A pair of 12 × 28 × 8 mm angular contact bearings is pushed up into a 28 mm bore from below, and this part closes the bore and clamps their outer rings, which end 2.5 mm inside the block's lower face. M3 threads in the block lie on a 26 mm square; a 16 × 24 × 4 mm shaft seal must sit under the bearings, round a turning 16 mm collar. It carries the slide's 140 N downward in work and 3.5 kN if the slide jams while rising, and its outer face, 5 mm below the block, is also the slide's upper stop, struck by six 8.5 mm screw heads on a 38 mm circle, with about 7 kN in a hit at rapid speed; dust and chips reach it, and 150 are made a year.

Hardened screw heads strike this face, so it is C45 steel, blackened, and not aluminium. It is milled from square bar, with spigot and seal bore in one set-up so that the seal runs true to the collar.

The flange is 4.5 mm thick and 34 mm square, which puts some metal under each of the six heads: about 70 mm² in all, or 50 MPa at 3.5 kN and 100 MPa at the 7 kN of a hit, where C45 yields at about 300 MPa. The spigot is 3 mm long for a depth of 2.5 mm, so the flange stands 0.5 mm off the block and the screws press on the bearing rings.

Four M3 screws at 1.3 N m clamp with about 8.7 kN, well over the 3.5 kN of a jam. Their heads are sunk 3.2 mm, below the stop face. The spigot is 27.95 mm across for the 28 mm bore. The seal's pocket is 4.5 mm deep, and a 17 mm hole passes the collar.

The part in build123d (millimetres):

```python
"""Bearing cover. The outer face is on z = 0; the spigot clamps the bearings' outer rings."""

from build123d import *

UP = (Align.CENTER, Align.CENTER, Align.MIN)
SIDES = (-1, 1)
CLEAR = {3: 3.4, 5: 5.5, 6: 6.6}
CBORE = {3: 6, 5: 10, 6: 11}
EDGE = 0.5  # lead-in of the seal's bore
FIXED_OD = 28
COVER_W, COVER_T, COVER_R, COVER_SPIGOT, COVER_FIT = 34, 4.5, 3, 3, 0.05
COVER_SQUARE = 26
COVER_SINK = 3.2
SEAL_OD = 24
SEAL_POCKET = 4.5
SEAL_HOLE = 17
SMALL_EDGE = 0.3
COVER_SCREWS = [(i * COVER_SQUARE / 2, s * COVER_SQUARE / 2) for i in SIDES for s in SIDES]
COLLAR_L = COVER_T + COVER_SPIGOT


def stepped_bore(*steps):
    """A bore from z = 0 downward through (diameter, depth) steps, with a lead-in at its mouth."""
    r, top = steps[0][0] / 2, -EDGE
    points = [(0, 0), (r + EDGE, 0)]
    for d, depth in steps:
        points += [(d / 2, top), (d / 2, -depth)]
        top = -depth
    with BuildPart() as bore:
        with BuildSketch(Plane.XZ):
            Polygon(*reversed([*points, (0, top)]), align=None)
        revolve(axis=Axis.Z)
    return bore.part


bore = stepped_bore((SEAL_OD, SEAL_POCKET), (SEAL_HOLE, COLLAR_L))
with BuildPart() as cover:
    with BuildSketch():
        RectangleRounded(COVER_W, COVER_W, COVER_R)
    extrude(amount=COVER_T)
    chamfer(cover.edges().group_by(Axis.Z)[0], SMALL_EDGE)
    Cylinder((FIXED_OD - COVER_FIT) / 2, COLLAR_L, align=UP)
    chamfer(cover.edges().group_by(Axis.Z)[-1], SMALL_EDGE)
    with Locations((0, 0, COLLAR_L)):
        add(bore, mode=Mode.SUBTRACT)
    with Locations(*[Pos(x, y) * Rot(180, 0, 0) for x, y in COVER_SCREWS]):
        CounterBoreHole(CLEAR[3] / 2, CBORE[3] / 2, COVER_SINK, COVER_T)

result = cover.part
```
